Design the rear half of a twelve-channel pipette's head. It must keep cylinders and piston drive square to each other, even with the front half off. Heights are from the cylinders' lower ends.

- Twelve cylinders, 9 mm apart on the parting plane, about 6 mm thick. Each has an 8.1 mm flange resting at 15.2 mm and an 8.1 mm spring above it that needs a seat at 31.8 mm. They end at 39 mm and must stop after rising 2 mm. Springs: up to 10.1 N each.
- Piston shafts, 2.8 mm.
- Pushbar, 106 mm long, moving between 47.5 and 77.9 mm; its back is 5.5 mm behind the plane.
- Brass neck from 79 mm up, to be melted in: 8.5 mm knurl for 4 mm, 9 mm up to 93 mm, then 10 mm.
- Ejector, 22.6 mm wide, landing at 87.5 mm with 70 N; its leg passes 8.7 mm behind the plane. At rest its bar encloses the head's foot up to 24 mm, with a hollow of 110.8 × 14.2 mm from 11.7 mm up.

Width limit 127 mm. Steam, 121 °C. 10,000 a year.

Everything that sets alignment goes into this one moulding: cylinder seats, spring seats and the neck's hub. PP-GF30 gives stiffness and takes steam.

The seats are two combs. Their 2.6 mm fingers leave 6.4 mm slots, so each cylinder enters from the front, and they reach 2.6 mm past the parting plane to hold it while the head is open. Webs 0.9 mm thick tie the combs together against 12 × 10.1 = 121 N of spring force.

Shelves guide the cylinders at 33 mm and stop them at 41 mm, with 3.4 mm holes for the piston shafts. Rails stand 0.25 mm behind the pushbar.

The hub is 13 mm in diameter and 21.5 mm tall, with about 2 mm of plastic round the neck's two seats. A side core forms its stepped bore. Its lowest step is 8.1 mm, so that the 8.5 mm knurl bites 0.2 mm a side. A bore of 8.44 mm would leave a bite of only 0.03 mm a side: too little to melt in and to hold the ejector's 70 N after steam.

Walls are 1.6 mm and the shell is 8.5 mm deep, inside the ejector's leg. Below 24.3 mm the head steps in to 110.2 × 13.6 mm, with 1.3 mm walls, and clears the ejector's bar by 0.3 mm a side. A notch at the top takes the ejector's landing. Five bosses with 1.5 mm holes take thread-forming screws, and two pegs locate the front half.

The model, in CadQuery:

```python
"""Rear shell. It carries the neck and the cylinders, so that pistons and bores stay square to each other."""

import cadquery as cq
from math import radians, tan

DRAFT = 0.6
SLOPE = tan(radians(DRAFT))
CHANNELS, PITCH = 12, 9  # pitch 9 of a 96-well plate
CHANNEL_X = [(k - (CHANNELS - 1) / 2) * PITCH for k in range(CHANNELS)]
RETRACT = 2
FLOOR_Z = 14
GUIDE_Z = 33
CYLINDER_L = 39
COMB_T, COMB_W, COMB_L = 1.2, 2.6, 2.6
FLANGE_Z = FLOOR_Z + COMB_T
LANDING_Z = 46.5  # ribs that stop the pushbar while the head is off
PUSHBAR_BACK = 5.5
HEAD_T, SHELL_WALL = 17, 1.6
HEAD_ROWS = [(24.3, 113), (55, 120), (94, 123.5)]  # height, width
HEAD_TOP, HEAD_CORNER, HEAD_BEVEL = 93, 87.5, 3.2
FOOT_Z, FOOT_L, FOOT_T = 12.4, 110.2, 13.6
NOTCH_Z, NOTCH_W = 87.5, 23.6
SCREWS = [(-58.3, 84.3), (-16, 87), (16, 87), (58.3, 84.3), (0, 43.5)]  # the last lies under the ejector
PEGS = [(-5 * PITCH, 42.5), (5 * PITCH, 42.5)]
NECK_Z = 79
NECK_D = 10
NECK_SEATS = [(8.5, 4), (9, 14)]
NECK_BITES = [0.2, 0.03]  # a side; the knurl melts in, the seat above it centres the neck
HUB_D = 13
HUB_TOP = 100.5


def turned(*points):
    """Revolves an outline of (radius, height) about z."""
    return cq.Workplane("XZ").polyline(points).close().revolve(360, (0, 0, 0), (0, 1, 0))


def behind(y):
    """A workplane of (x, z) at that y; it extrudes toward the front."""
    return cq.Workplane("XZ", origin=(0, y, 0))


def bars(points, width, height, y=0, depth=HEAD_T / 2):
    """Bars of that size at y, which widen with the draft toward the back."""
    grow = 2 * depth * SLOPE
    return behind(y + depth).pushPoints(points).rect(width + grow, height + grow).extrude(depth, taper=DRAFT)


def bosses(points, radius, depth=HEAD_T / 2):
    """Round bosses of that radius at the middle, which widen with the draft toward the back."""
    return behind(depth).pushPoints(points).circle(radius + depth * SLOPE).extrude(depth, taper=DRAFT)


def cylinders(d, z, height):
    """One upright cylinder per channel."""
    return cq.Workplane("XY", origin=(0, 0, z)).pushPoints([(x, 0) for x in CHANNEL_X]).circle(d / 2).extrude(height)


def head_form(inset=0):
    """The rear half of the head, or of the room in it."""
    rows = [
        cq.Workplane("XY", origin=(0, 0, z + inset)).slot2D(width - 2 * inset, HEAD_T - 2 * inset).val()
        for z, width in HEAD_ROWS
    ]
    foot = (
        cq.Workplane("XY", origin=(0, 0, FOOT_Z - 1))
        .slot2D(FOOT_L - 1.6 * inset, FOOT_T - 1.6 * inset)
        .extrude(HEAD_ROWS[0][0] - FOOT_Z + 1 + inset)
    )
    outlines = []
    for y, bevel in ((0, 0), (HEAD_T / 2 + 0.5, HEAD_BEVEL)):
        low, corner = FOOT_Z + inset + y * SLOPE, HEAD_CORNER - inset - bevel / 2
        outlines.append(
            behind(y)
            .moveTo(-63, corner)
            .lineTo(-63, low)
            .lineTo(63, low)
            .lineTo(63, corner)
            .threePointArc((0, HEAD_TOP - inset - bevel), (-63, corner))
            .close()
            .val()
        )
    # the ejector sinks into this notch
    notch = bars([(0, NOTCH_Z + 5)], NOTCH_W + 2 * inset, 10 + 2 * inset, depth=10)
    return (
        cq.Workplane(obj=cq.Solid.makeLoft(rows))
        .union(foot)
        .intersect(cq.Workplane(obj=cq.Solid.makeLoft(outlines)))
        .cut(notch)
    )


def shell():
    """What both shells share."""
    stop_z = CYLINDER_L + RETRACT
    # shelves that guide and stop the cylinders, landings for the pushbar, bosses
    landings = [(k * PITCH, (stop_z + 0.6 + LANDING_Z) / 2) for k in (-2, 2)]
    rails = (  # rails for the pushbar
        cq.Workplane("XY", origin=(0, 0, stop_z + 0.6))
        .pushPoints([(k * PITCH, PUSHBAR_BACK + 1.25) for k in (-5, -3, 3, 5)])
        .box(1, 2, 50, centered=(True, True, False))
    )
    body = (
        bars([(0, GUIDE_Z + 0.6), (0, stop_z + 0.6)], 130, 1.2)
        .union(bars(landings, 1.2, LANDING_Z - stop_z - 0.6))
        .union(bosses(SCREWS, 2.7))
        .union(bosses(PEGS, 1.7))
        .union(rails)
        .intersect(head_form(SHELL_WALL / 2))
        .union(head_form().cut(head_form(SHELL_WALL)))
    )
    for d, z in ((6.1, FOOT_Z), (6.3, GUIDE_Z), (3.4, stop_z)):
        body = body.cut(cylinders(d, z - 0.5, 2.5))
    return body


def hub_bore():
    (knurl, knurl_top), (seat, seat_top) = [(d / 2 - bite, NECK_Z + top) for (d, top), bite in zip(NECK_SEATS, NECK_BITES)]
    return turned(
        (0, NECK_Z), (knurl, NECK_Z), (knurl, knurl_top - 0.2), (seat, knurl_top - 0.2), (seat, seat_top),
        (NECK_D / 2 + 0.05, seat_top), (NECK_D / 2 + 0.3, seat_top + 25), (0, seat_top + 25),
    )


hub, between = HUB_D / 2, [x + PITCH / 2 for x in CHANNEL_X[:-1]]
combs = [(FLANGE_Z, -1), (GUIDE_Z - COMB_T, 1)]

# seats of the cylinders and their springs, and a rib for the hub
seats = bars([(0, z + way * 0.75) for z, way in combs], 130, 1.5).union(bars([(0, NECK_Z + 1)], 3 * HUB_D, 1.2))

# webs tie the seats together
webs = bars([(x, (FLOOR_Z + GUIDE_Z) / 2) for x in between], 0.9, GUIDE_Z - FLOOR_Z - COMB_T, y=1.5)

# the seats reach past the middle, and hold each channel while the head is open
teeth = (
    behind(0)
    .pushPoints([(x, z + way * (COMB_T - 0.15) / 2) for x in between for z, way in combs])
    .rect(COMB_W, COMB_T - 0.15)
    .extrude(COMB_L, taper=DRAFT)
)

# hub for the neck
hub_block = (
    cq.Workplane("XY", origin=(0, 0, NECK_Z))
    .polyline([(-hub, 0), (hub, 0), (hub + 0.1, HEAD_T / 2 - 1), (-hub - 0.1, HEAD_T / 2 - 1)])
    .close()
    .extrude(NOTCH_Z - 1 - NECK_Z)
)
hub_round = cq.Workplane("XY", origin=(0, 0, NECK_Z)).circle(hub).extrude(HUB_TOP - NECK_Z)

result = (
    seats.union(webs)
    .intersect(head_form(SHELL_WALL / 2))
    .cut(cylinders(PITCH - COMB_W, FLOOR_Z - 1, GUIDE_Z))
    .union(shell())
    .union(teeth)
    .union(hub_block)
    .union(hub_round)
    .cut(hub_bore())
    .cut(behind(0).pushPoints(SCREWS).circle(0.75).extrude(-5))
    .union(behind(0).pushPoints(PEGS).circle(0.8).extrude(2, taper=2))
)
```
